On top of a drone's 5 mm mast, a satellite receiver with a compass needs a firm, level seat that doesn't disturb it. The receiver is a puck 66 mm across and 49 g, with two M2.5 threads, 4 mm deep, in its flat underside at 18.5 mm either side of the centre; its 2.5 mm cable leaves that underside 10.5 mm from the centre, square to the line of the threads, and has a plug already fitted. The mast's end lies on the centre line 10 mm below the underside, landings reach 2 g, and 150 are needed a year.

At 2 g the puck weighs only about 1 N, so the shape follows the cable and the bond rather than strength. Nylon is non-magnetic, and powder printing makes dish, stem and slot in one piece without a mould, which 150 a year wouldn't repay.

The dish is 46 mm across. Its raised rim is 5 mm thick and holds both 2.9 mm screw holes; inside the rim the floor drops to 2 mm. Below it, a tapering stem has a blind bore of 5.2 mm, 13 mm deep. That gives the adhesive π x 5 x 13 = 204 mm² on the mast, and the bore's end sets the height.

A 4 mm slot runs from beside the stem out through the rim. The cable slips in sideways, so its plug never has to pass a hole.

The part in FreeCAD (millimetres):

```python
"""Puck seat. z = 0 is the underside of its dish."""

import FreeCAD as App
import Part
from FreeCAD import Vector

M25_CLEAR = 2.7
MAST_D = 5
MAST_TOP = 592
SEAT_D, SEAT_T, SEAT_STEM, SEAT_Z = 46, 5, 18, 597
SEAT_WIRE = (10.5, 4)  # radius and width of the slot, open to the rim, into which the puck's cable slips
PUCK_SCREWS = [(0, -18.5), (0, 18.5)]


def revolved(*points):
    """A solid about z from its half section (r, z)."""
    section = [Vector(x, 0, z) for x, z in points]
    face = Part.Face(Part.makePolygon(section + section[:1]))
    return face.revolve(Vector(0, 0, 0), Vector(0, 0, 1), 360)


r, floor = MAST_D / 2 + 0.1, MAST_TOP - SEAT_Z
dish = revolved((r, -SEAT_STEM), (r + 1.2, -SEAT_STEM), (r + 2.1, -3), (8, 0), (SEAT_D / 2 - 2, 0), (SEAT_D / 2, 2), (SEAT_D / 2, SEAT_T), (SEAT_D / 2 - 7, SEAT_T),
                (SEAT_D / 2 - 8, 2), (0, 2), (0, floor), (r, floor))

# the slot has a round inner end and runs out past the rim
inner, half = -SEAT_WIRE[0], SEAT_WIRE[1] / 2
outer = -SEAT_D / 2 - half
a, b = Vector(inner, -half, -SEAT_T), Vector(inner, half, -SEAT_T)
c, d = Vector(outer, half, -SEAT_T), Vector(outer, -half, -SEAT_T)
outline = Part.Wire([
    Part.Arc(a, Vector(inner + half, 0, -SEAT_T), b).toShape(),
    Part.LineSegment(b, c).toShape(),
    Part.LineSegment(c, d).toShape(),
    Part.LineSegment(d, a).toShape(),
])
slot = Part.Face(outline).extrude(Vector(0, 0, 2 * SEAT_T))
screws = [Part.makeCylinder(M25_CLEAR / 2 + 0.1, 2 * SEAT_T, Vector(x, y, -SEAT_T)) for x, y in PUCK_SCREWS]
seat = dish.cut([slot] + screws)

result = seat
Part.show(result)
```
